A robot vacuum cleaner finds its dock by three coded infrared beams. Their lamps sit side by side on one board, under a housing that lets infrared through everywhere. This part keeps the beams apart. Origin: middle lamp, at the deck under the board; x forward, y sideways.

- Lamps at y 0 and ±11, facing forward; the board's upper face is at z 8.6, and its front edge at x 2.6.
- Middle beam: about 5 degrees to each side. Side beams: from about 3 degrees past straight ahead, toward the middle, to 55 degrees outward.
- No light may leave upward or backward.
- Deck: 2 mm thick, with two 2.45 mm holes at x 11.6, y ±5.8. A rim stands on it at x 15.9.
- Indoors, no load.
- 50,000 a year.

Stray light would pass straight through the housing, so each lamp gets a cell of its own under a common roof. Black ABS blocks infrared well enough at 1.6 mm, and one moulding carries all the walls.

The angles set the walls. The middle cell narrows to a gap of about 2.4 mm, 14.8 mm ahead of the lamp, which gives some 5 degrees each way. The walls inside the outer lamps end 0.7 mm inward of them, so those beams cross straight ahead by 3 degrees. The outermost walls stop 1.9 mm ahead of the lamps, with their inner faces 2.7 mm to the side: 55 degrees.

A rear wall closes the back. Over the board the walls end 0.15 mm above its face; ahead of it they go down to the deck. Two pegs stand in the dead space between the cells, where they shade nothing, and enter the deck's holes. Their draft leaves them 2.32 mm thick there, 0.13 mm less than the holes, so they only locate the part; glue holds it to the deck. Wall feet have a radius of 0.8 mm.

CAD program (FreeCAD, mm):

```python
"""Baffle. The brief's origin is at (186.6, 0, 39.5) here, and forward is -x."""

import FreeCAD as App
import Part
from FreeCAD import Vector
from math import atan2, degrees, hypot, radians, tan

DRAFT = 0.6
FAR = 200
SIDES = (-1, 1)


def both(*places):
    """Each place at -y and at +y."""
    return [(x, side * y) for x, y in places for side in SIDES]


THIN = 2
RIB = 1.6
CORNER_S = RIB / 2
PCB = 1.6
DOCK_FRONT = 167
DOCK_LOW = 1
DOCK_SEAM = 39.5
DOCK_BOARD = (184, 205, 37)
DOCK_BOARD_Z = 46.5
BEAM_X, BEAM_Y, BAFFLE_ROOF, BAFFLE_PEGS = DOCK_BOARD[0] + 2.6, 11, 53, both((175, 5.8))


def rect(x0, x1, y0, y1, z0, z1):
    return Part.makeBox(x1 - x0, y1 - y0, z1 - z0, Vector(x0, y0, z0))


def bar(a, b, width, z0, z1, draft=DRAFT):
    """A bar from a to b that has its size at z0 and goes down to z1, toward which its sides lean in by the draft."""
    length, angle = hypot(b[0] - a[0], b[1] - a[1]), degrees(atan2(b[1] - a[1], b[0] - a[0]))
    height = z0 - z1
    lean = height * tan(radians(draft))
    solid = Part.makeWedge(0, 0, -width / 2, -width / 2 + lean, lean,
                           length, height, width / 2, width / 2 - lean, length - lean)
    # The wedge tapers along its y, which is turned to point down
    turn = App.Rotation(Vector(0, 0, 1), angle) * App.Rotation(Vector(1, 0, 0), -90)
    solid.Placement = App.Placement(Vector(a[0], a[1], z0), turn)
    return solid


def peg(place, d, z0, z1):
    height = z0 - z1
    return Part.makeCone(d / 2, d / 2 - height * tan(radians(DRAFT)), height,
                         Vector(place[0], place[1], z0), Vector(0, 0, -1))


def make_baffle():
    """A hood with a cell round each lamp: the middle beam is 5 degrees to each side, and each side beam runs from 3 past the middle to 55 outward."""
    front, back, outside = DOCK_FRONT + 4.8, BEAM_X + 3, BEAM_Y + 3.5
    walls = [((front, 2), (back, 3.8)), ((front, BEAM_Y - 1.5), (back, BEAM_Y - 3.9)), ((BEAM_X - 1.9, outside), (back, outside))]
    x0, x1, y1 = front - 1, back + 1.2, outside + 1

    ribs = [bar((a[0], side * a[1]), (b[0], side * b[1]), RIB, BAFFLE_ROOF, DOCK_SEAM) for a, b in walls for side in SIDES]
    baffle = bar((back - 0.6, 0), (back + 1, 0), 2 * outside + RIB, BAFFLE_ROOF, DOCK_SEAM)
    baffle = baffle.multiFuse(ribs).removeSplitter()
    baffle = baffle.cut(bar((DOCK_BOARD[0] - 0.2, 0), (FAR, 0), 2 * FAR, DOCK_BOARD_Z + PCB + 0.15, DOCK_SEAM - 1, -DRAFT))

    roof = rect(x0 - THIN, x1 + THIN, -y1 - THIN, y1 + THIN, BAFFLE_ROOF, BAFFLE_ROOF + RIB)
    baffle = baffle.fuse(roof).removeSplitter()

    # The edges in which the walls stand on the roof
    feet = []
    for edge in baffle.Edges:
        c = edge.CenterOfMass
        if abs(c.z - BAFFLE_ROOF) < 0.01 and x0 < c.x < x1 and abs(c.y) < y1:
            feet.append(edge)
    baffle = baffle.makeFillet(CORNER_S, feet)

    baffle = baffle.common(rect(x0, x1, -y1, y1, DOCK_LOW, BAFFLE_ROOF + RIB))
    pegs = [peg(place, 2.6, BAFFLE_ROOF, DOCK_SEAM - 1.8) for place in BAFFLE_PEGS]
    return baffle.multiFuse(pegs).removeSplitter()


result = make_baffle()
Part.show(result)
```
